- Joins a hinged chain to a busbar length's steel end and covers the cores between them.
- Datum: x from the joint plane, y backward from the chain's middle plane, z from the centre line.
- Channel, to x 118.5: floor y 15.2, walls z ±38.2, steps y 3.2 with 3.2 mm holes at x 111, z ±42.4; flanges z ±45.2. Floor bar: x 109 to 117, z ±19, 1.5 mm high.
- Rubber seal ends at x 103, or 109 outside z ±27.7. Its front lip, y 2.2 to 3.4, z ±32, runs on to x 107.7 and presses on this part's sill and hood.
- Live cores, 8.9 mm, z ±7.5 and ±22.5: from y 9.55 at x 100 to 0 at x 134. Earth sleeves, 8.7 mm: z ±33.5, from y 9.6 at x 106.6 to 3.9 at x 118.9; grips on them bear on this part, toward the chain.
- Next link: hinge x 125, ±12.5°. Nose radius 8.6, z ±43.4, inner walls y ±7; lugs from z ±42.1, 2.1 to 5 mm past the hinge. Three 1.8 mm tails, z -13.15, -1.85, 16.85, reach back 13.8 mm.
- Moments: 12 N m at full bend, 13 N m on edge.
- 960 °C glow wire.
- 10,000 a year.

One moulding in PA6 V0 combines a socket for the chain with a hood over the channel. Conditioned, not dry, the nylon is tough enough for the socket to spring over the nose's lugs.

- **Socket.** It leaves 0.2 mm round the nose. A hook at top and bottom bites 1.1 mm on the lugs; on edge, the upper one sees 13 N m / 0.086 m = 150 N.
- **Bend stop.** Slots take the three tails, and three horns reach 7 mm past the hinge into the nose. Tails and horns bear as a couple, which doesn't prise the hooks apart.
- **Hold on the channel.** Two tapping screws draw the hood onto the steps. Webs inside are notched over the floor bar with 0.1 mm of play each way. The bar lies about 11 mm behind the steps, so bar and screws together resist twisting at full bend.
- **Cores.** The webs part the cores and back the rubber seal. The live cores bend over a sill rounded to 2 mm and past bevelled ports, so no square edge cuts their insulation.

CAD program (FreeCAD, mm):

```python
"""End link. The first socket, and a hood in which the cores rise from the trough. Two screws draw it onto the channel's steps and over the anchor bar."""

import math
import FreeCAD as App
import Part
from FreeCAD import Vector

RIGID = 125
HEIGHT, THICK, DEPTH = 92, 20, 27.5     # the links are 92 x 20, the mating section is 92 x 27.5
TOP, FRONT = HEIGHT / 2, -THICK / 2
POLE_PITCH = 15
POLES = [k * POLE_PITCH for k in (1.5, 0.5, -0.5, -1.5)]    # N, L1, L2, L3
BETWEEN = [-POLE_PITCH, 0, POLE_PITCH]
SIDES = (1, -1)
DRAFT, GAP = 0.6, 0.2                   # on moulded walls; play between mouldings
SLOPE = math.tan(math.radians(DRAFT))
ROOT_R = 0.4                            # in the inside corners of mouldings
PITCH = 15
SWING = 12.5                            # each way, for a bend radius of 69
LINK_WALL, LINK_EDGE_R = 1.2, 1
MOUTH, SHOULDER, SEAT = 2, 5.2, 7.6     # from the hinge: end of the socket, start of the next face, start of the next top
EAR_T, EAR_TIP, EAR_CORNER, EAR_R = 2.4, 7, 5, 2            # tip and corners from the hinge
SOCKET_Y, SOCKET_Z = THICK / 2 - LINK_WALL, TOP - EAR_T
NOSE_R, NOSE_Z = SOCKET_Y - GAP, SOCKET_Z - GAP
NOSE_TIP, NECK_Y, SOCKET_FLOOR = 2.2, 8, 5.2
CATCH_L = 2.9
CATCH_H = 1.3
KEEL_W = 10
KEEL_LEAD = (1, 0.7)
CATCH_SLOT, CATCH_Z = (MOUTH, MOUTH + CATCH_L + GAP), NOSE_Z - CATCH_H
KEEL_Z = CATCH_Z + GAP / 2              # the keels centre the nose, so that both hooks keep their bite
LANE_Y, LANE_R = 7.1, 0.6               # six lanes for the cores
STOPS = list(zip(BETWEEN, (1, -1, 1)))  # each web, and the side of its tail; its horn is on the other
STOP_WEB, LEAF_T, LEAF_PLAY = 1.4, 1.8, 0.25
LEAF_Z = (STOP_WEB / 2 + LEAF_PLAY, STOP_WEB / 2 + LEAF_PLAY + LEAF_T)  # from the middle of the web
TAIL_ROOT = (-NOSE_TIP, 0.5)
HORN_REACH, HORN_ROOT, HORN_Y = 7, (8.5, 10.2), 6.65
STOP_Y = LANE_Y - SLOPE * (NOSE_TIP + SHOULDER + LINK_WALL)             # the wall where they bear
CHANNEL_T, CHANNEL_X = 0.8, (2.5, 118.5)
STEP_Y, TROUGH_Z = 3.2, 39 - CHANNEL_T
BACK_STRAP_T = 1.5
BACK_Y = FRONT + DEPTH - BACK_STRAP_T   # outside of the trough
FLOOR_Y = BACK_Y - CHANNEL_T
EARTH_SCREW = (100, 33.5)
HOOD_SCREW = (111, 42.4)                # draws the end link onto the channel's step
ANCHOR_X, ANCHOR_Y, ANCHOR_Z = (109, 117), (FLOOR_Y - BACK_STRAP_T, FLOOR_Y), 19     # bar on the floor, which keeps the end link from twisting at the bend stop
ST_PILOT = 2.3
EARTH_AT, EARTH_RISE = (103, 11.3), 25  # x and y on the terminal's axis, which slants toward the chain's middle plane
FOOT_S = (-8, 0.8)
BARREL_D, BARREL_S = 7.5, (FOOT_S[1], 11.5)                 # the terminal's round barrel: across, and from and to along that axis
SLEEVE_T = 0.6
LINER_Z = TROUGH_Z - 0.4
HOOD_X, HOOD_WALL, HOOD_R = 107.5, 1.5, 1.5
SEAL_X = (91.9, 103)
SILL_Y, SILL_R = (STEP_Y, 4.2), 2       # the end link covers the cores as far as the seal block; they bend over its round edge
PORT_LEAD = (1.1, 0.8)                  # long and deep: the edge of a live core's port is bevelled to its slope
THROAT_W = 7                            # over this width, each edge that a live core bends round is taken off
HOOD_ROOM = (HOOD_X + HOOD_WALL, CHANNEL_X[1] - GAP)
HOOD_LANE_Z, HOOD_CORING_X = 39.2, (114, HOOD_ROOM[1])
HOOD_BARRIER_Z = 28                     # wall between the outer poles and the earth grips
EARTH_AXIS = Vector(math.cos(math.radians(EARTH_RISE)), -math.sin(math.radians(EARTH_RISE)), 0)


def mid(span):
    return (span[0] + span[1]) / 2


def size(span):
    return abs(span[1] - span[0])


def about(centre, width):
    return centre - width / 2, centre + width / 2


def signed(side, span):
    return side * span[0], side * span[1]


def wedge(u, v, deep, u_inset, v_inset):
    """Stands on y = 0, where it reaches u and v to each side along x and z."""
    return Part.makeWedge(-u, 0, -v, -v + v_inset, -u + u_inset, u, deep, v, v - v_inset, u - u_inset)


def drafted(base, way, wide, high, radius=0):
    deep = way.Length
    inset = SLOPE * deep
    if radius:
        u, v = wide / 2 - radius, high / 2 - radius
        profile = [Vector(0, 0, 0), Vector(radius, 0, 0), Vector(radius - inset, deep, 0), Vector(0, deep, 0)]
        corner = Part.Face(Part.makePolygon(profile + profile[:1])).revolve(Vector(0, 0, 0), Vector(0, 1, 0), 90)
        corners = [corner.rotated(Vector(0, 0, 0), Vector(0, 1, 0), 90 * k).translated(Vector(x, 0, z))
                   for k, (x, z) in enumerate([(u, -v), (-u, -v), (-u, v), (u, v)])]
        solid = wedge(wide / 2, v, deep, inset, 0).multiFuse([wedge(u, high / 2, deep, 0, inset)] + corners)
        solid = solid.removeSplitter().Solids[0]
    else:
        solid = wedge(wide / 2, high / 2, deep, inset, inset)
    solid.Placement = App.Placement(base, App.Rotation(Vector(0, 1, 0), way))
    return solid


def pad(x, y, z, radius=0):
    """A moulded block or pocket that stands on y[0] and narrows by its draft toward y[1]."""
    return drafted(Vector(mid(x), y[0], mid(z)), Vector(0, y[1] - y[0], 0), size(x), size(z), radius)


def posts(places, d, y):
    """Moulded bosses or their holes at the places (x, z), which stand on y[0] and narrow by their draft toward y[1]."""
    return [Part.makeCone(d / 2, d / 2 - SLOPE * size(y), size(y), Vector(x, y[0], z), Vector(0, y[1] - y[0], 0))
            for x, z in places]


def core(x, y, z, radius=0):
    """A cored passage that opens at x[0] and narrows by its draft toward x[1]."""
    return drafted(Vector(x[0], mid(y), mid(z)), Vector(x[1] - x[0], 0, 0), size(y), size(z), radius)


def pair(x, z):
    return [(x, side * z) for side in SIDES]


def earth_places():
    return [Vector(EARTH_AT[0], EARTH_AT[1], side * EARTH_SCREW[1]) for side in SIDES]


def outline(*half):
    """The corners of a polygon that is symmetric about its first axis, from the corners of its upper half, right to left."""
    return [*half, *[(u, -v) for u, v in reversed(half)]]


def prism(corners, way):
    return Part.Face(Part.makePolygon(corners + corners[:1])).extrude(way)


def sleeve_block(start, end, top):
    """Across a link: parted at y = 0, with draft to both faces."""
    edge = top - SLOPE * THICK / 2
    section = outline((-FRONT, edge), (0, top), (FRONT, edge))
    sleeve = prism([Vector(start, y, z) for y, z in section], Vector(end - start, 0, 0))
    corners = [e for e in sleeve.Edges
               if abs(e.CenterOfMass.x - mid((start, end))) < 0.01 and abs(e.CenterOfMass.y) > 1]
    return sleeve.makeFillet(LINK_EDGE_R, corners)


def lanes(top, barrier, web, stop_web):
    edges = [-top, *about(-barrier, web), *[edge for z in BETWEEN for edge in about(z, stop_web)], *about(barrier, web), top]
    return list(zip(edges[::2], edges[1::2]))


def beside_webs(way, span=LEAF_Z):
    """Where the tails (way -1) or the horns (way 1) lie across the poles."""
    return [sorted(z - way * side * edge for edge in span) for z, side in STOPS]


def narrowed(lane, way):
    """What the roots of the tails or of the horns leave of a lane."""
    low, high = lane
    for leaf in beside_webs(way):
        if lane[0] < mid(leaf) < lane[1]:
            low, high = (leaf[1], high) if mid(leaf) < mid(lane) else (low, leaf[0])
    return low, high


def flank(reach):
    """Half the width of a tail or horn so far from the hinge, at which it lies flat on the next link's wall at full swing."""
    return STOP_Y / math.cos(math.radians(SWING)) - reach * math.tan(math.radians(SWING))


def horns(hinge):
    """Each on a root that stands on the socket's floor, and ties it to its web and to both walls."""
    floor, tip = hinge - SOCKET_FLOOR, hinge + HORN_REACH
    knee = hinge + (flank(0) - HORN_Y) / math.tan(math.radians(SWING))
    stops = [core((floor, hinge - PITCH + HORN_ROOT[1]), about(0, 2 * (SOCKET_Y + GAP)), z)
             for z in beside_webs(1, (-STOP_WEB / 2, LEAF_Z[1]))]
    corners = outline((tip, flank(HORN_REACH)), (knee, HORN_Y), (floor, HORN_Y + SLOPE * (knee - floor)))
    plan = prism([Vector(x, y, -HEIGHT) for x, y in corners], Vector(0, 0, 2 * HEIGHT))
    for z in beside_webs(1):
        leaf = core((floor, tip), about(0, THICK), z).common(plan)
        tips = [e for e in leaf.Edges if abs(e.CenterOfMass.x - tip) < 0.01 and abs(e.CenterOfMass.y) > 1]
        stops.append(leaf.makeFillet(ROOT_R, tips))
    return stops


def socket_room(hinge, reach=EAR_TIP + 1):
    """The room for a nose, from the socket's floor to reach beyond the hinge. It leaves a keel under each ear."""
    floor, mouth = hinge - SOCKET_FLOOR, hinge + reach
    room = core((mouth, floor), about(0, 2 * (SOCKET_Y + SLOPE * reach)), about(0, 2 * (SOCKET_Z + SLOPE * reach)),
                ROOT_R + SLOPE * (reach - EAR_TIP))
    for side in SIDES:
        room = room.cut(core((floor, mouth), about(0, KEEL_W), signed(side, (KEEL_Z, TOP)), ROOT_R))
    return room


def ear_rooms(hinge):
    """What is open between the ears, from both faces: the notch in each keel, and the room beside its hook."""
    mouth, hook = hinge + CATCH_SLOT[0] + SLOPE * FRONT, hinge + CATCH_SLOT[1] - SLOPE * FRONT
    between = about(0, 2 * (SOCKET_Z + GAP))
    return [room for side in SIDES for room in (((mouth, hook), (side * FRONT, 0), between),
                                                ((mouth, hinge + SEAT), (side * FRONT, -side * (KEEL_W / 2 - ROOT_R - GAP)), between))]


def socket(start, hinge):
    """A sleeve from start to its mouth beyond the hinge, with a hooked ear at the top and the bottom."""
    tip, corner, half = hinge + EAR_TIP, hinge + EAR_CORNER, THICK / 2
    radius = (half ** 2 + (tip - corner) ** 2) / (2 * (tip - corner))
    rise = half - EAR_R
    run = math.sqrt((radius - EAR_R) ** 2 - rise ** 2)
    turn = math.atan2(rise, run)
    upper = [Vector(tip - radius + run + EAR_R * math.cos(a), rise + EAR_R * math.sin(a), -HEIGHT)
             for a in (math.pi / 2, (math.pi / 2 + turn) / 2, turn)]
    lower = [Vector(p.x, -p.y, p.z) for p in reversed(upper)]
    sides = Part.makePolygon([lower[-1], Vector(start + SLOPE * half, -half, -HEIGHT), Vector(start, 0, -HEIGHT),
                              Vector(start + SLOPE * half, half, -HEIGHT), upper[0]])
    end = [Part.Arc(*upper).toShape(),
           Part.Arc(upper[-1], Vector(tip, 0, -HEIGHT), lower[0]).toShape(),
           Part.Arc(*lower).toShape()]
    plan = Part.Face(Part.Wire(sides.Edges + end)).extrude(Vector(0, 0, 2 * HEIGHT))

    sleeve = sleeve_block(start - 1, hinge + SEAT, TOP).common(plan)
    sleeve = sleeve.cut(socket_room(hinge))
    for room in ear_rooms(hinge):
        sleeve = sleeve.cut(pad(*room))
    lead = outline((tip + KEEL_LEAD[0], KEEL_Z + 2 * KEEL_LEAD[1]), (tip - KEEL_LEAD[0], KEEL_Z))
    sleeve = sleeve.cut(prism([Vector(x, -KEEL_W, z) for x, z in lead], Vector(0, 2 * KEEL_W, 0)))
    return sleeve.removeSplitter()


def core_ports():
    """A port through the first socket's floor for each core; an earth terminal passes its port with its sleeve on."""
    wall = HOOD_WALL + 2 * ROOT_R
    return [((RIGID - SOCKET_FLOOR, HOOD_ROOM[1] - GAP), (-LANE_Y, NOSE_R), narrowed(lane, 1)) for lane in lanes(HOOD_LANE_Z - ROOT_R, HOOD_BARRIER_Z, wall, wall)]


def core_throats():
    """Takes off the two edges between which each live core rises: the sill's is rounded, the port's bevelled."""
    sill, lip = (HOOD_ROOM[0] - (1 - SLOPE) * SILL_R, SILL_Y[1] - SILL_R), CHANNEL_X[1] + PORT_LEAD[0]
    bevel = [(CHANNEL_X[1], LANE_Y), (lip, LANE_Y), (lip, NOSE_R), (CHANNEL_X[1], NOSE_R + PORT_LEAD[1])]
    edges = []
    for pole in POLES:
        z = pole - THROAT_W / 2
        at = Vector(sill[0], sill[1], z)
        edges.append(Part.makeBox(2 * SILL_R, 2 * SILL_R, THROAT_W, at).cut(Part.makeCylinder(SILL_R, THROAT_W, at)))
        edges.append(prism([Vector(x, y, z) for x, y in bevel], Vector(0, 0, THROAT_W)))
    return edges


def tail_ribs():
    """A rib beside each middle web of the hood, in which a slot takes the first link's tail."""
    return [pad((HOOD_ROOM[0] - ROOT_R, CHANNEL_X[1] + 1), (FRONT + HOOD_WALL, FLOOR_Y), z)
            for z in beside_webs(-1, (0, LEAF_Z[1] + GAP))]


def hood_corings():
    """Take the hood's top and bottom down to its wall, beside the bosses of its screws."""
    z = (HOOD_LANE_Z - LINK_WALL, SOCKET_Z - ROOT_R - GAP)
    return [(HOOD_CORING_X, (STEP_Y, FRONT + HOOD_WALL), signed(side, z)) for side in SIDES]


hood, hood_z, floor = (HOOD_X, CHANNEL_X[1] + 1), TOP - CHANNEL_T - GAP / 2, RIGID - SOCKET_FLOOR
link = pad(hood, (STEP_Y, FRONT), about(0, 2 * hood_z))
link = link.makeFillet(HOOD_R, [e for e in link.Edges
                                if abs(e.CenterOfMass.y - FRONT) < 0.01 and e.CenterOfMass.x < HOOD_X + 1])
link = link.makeChamfer(CHANNEL_T, [e for e in link.Edges
                                    if abs(e.CenterOfMass.y - STEP_Y) < 0.01 and abs(e.CenterOfMass.z) > hood_z - 0.01])
link = link.fuse(Part.makeBox(hood[1] - SEAL_X[1], size(SILL_Y), 2 * LINER_Z, Vector(SEAL_X[1], SILL_Y[0], -LINER_Z))).removeSplitter()
link = link.fuse(socket(CHANNEL_X[1], RIGID)).removeSplitter()
for lane in lanes(HOOD_LANE_Z, HOOD_BARRIER_Z, HOOD_WALL, HOOD_WALL):
    link = link.cut(pad(HOOD_ROOM, (SILL_Y[1], FRONT + HOOD_WALL), lane, ROOT_R))
for place in earth_places():                            # clears each earth sleeve
    link = link.cut(Part.makeCylinder(BARREL_D / 2 + SLEEVE_T + GAP, 2 * BARREL_S[1], place - EARTH_AXIS * BARREL_S[1], EARTH_AXIS))
for room in hood_corings():
    link = link.cut(pad(*room, LANE_R))
link = link.removeSplitter()
for z in beside_webs(-1, (-HOOD_WALL / 2, LEAF_Z[1])):                  # webs stand on the channel's floor, part the cores and back the seal block
    link = link.fuse(pad((SEAL_X[1], hood[1]), (SILL_Y[1], FLOOR_Y), z)).removeSplitter()
for side in SIDES:                                      # these back the inner leg of each earth grip
    link = link.fuse(pad((HOOD_ROOM[0] + ROOT_R, hood[1]), (SILL_Y[1], FLOOR_Y), about(side * HOOD_BARRIER_Z, HOOD_WALL))).removeSplitter()
link = link.multiFuse(tail_ribs()).removeSplitter()
link = link.cut(pad(about(mid(ANCHOR_X), size(ANCHOR_X) + GAP), (FLOOR_Y, ANCHOR_Y[0] - GAP / 2), about(0, 2 * ANCHOR_Z)))
link = link.fuse(pad((CHANNEL_X[1] + GAP, floor + GAP), (-FRONT, FLOOR_Y), about(0, 2 * LINER_Z))).removeSplitter()     # closes the trough
for port in core_ports():
    link = link.cut(core(*port, LANE_R))
for throat in core_throats():
    link = link.cut(throat)
for z in beside_webs(-1, (STOP_WEB / 2, LEAF_Z[1] + ROOT_R)):
    link = link.cut(core((floor, RIGID - PITCH + TAIL_ROOT[1]), about(0, 2 * LANE_Y), z))
    link = link.cut(core((floor, RIGID - PITCH + SHOULDER + LINK_WALL), about(0, 2 * NECK_Y), z))
link = link.removeSplitter()
link = link.multiFuse(horns(RIGID)).removeSplitter()
for hole in posts(pair(*HOOD_SCREW), ST_PILOT, (STEP_Y, FRONT + HOOD_WALL)):
    link = link.cut(hole)

result = link.removeSplitter()
Part.show(result)
```
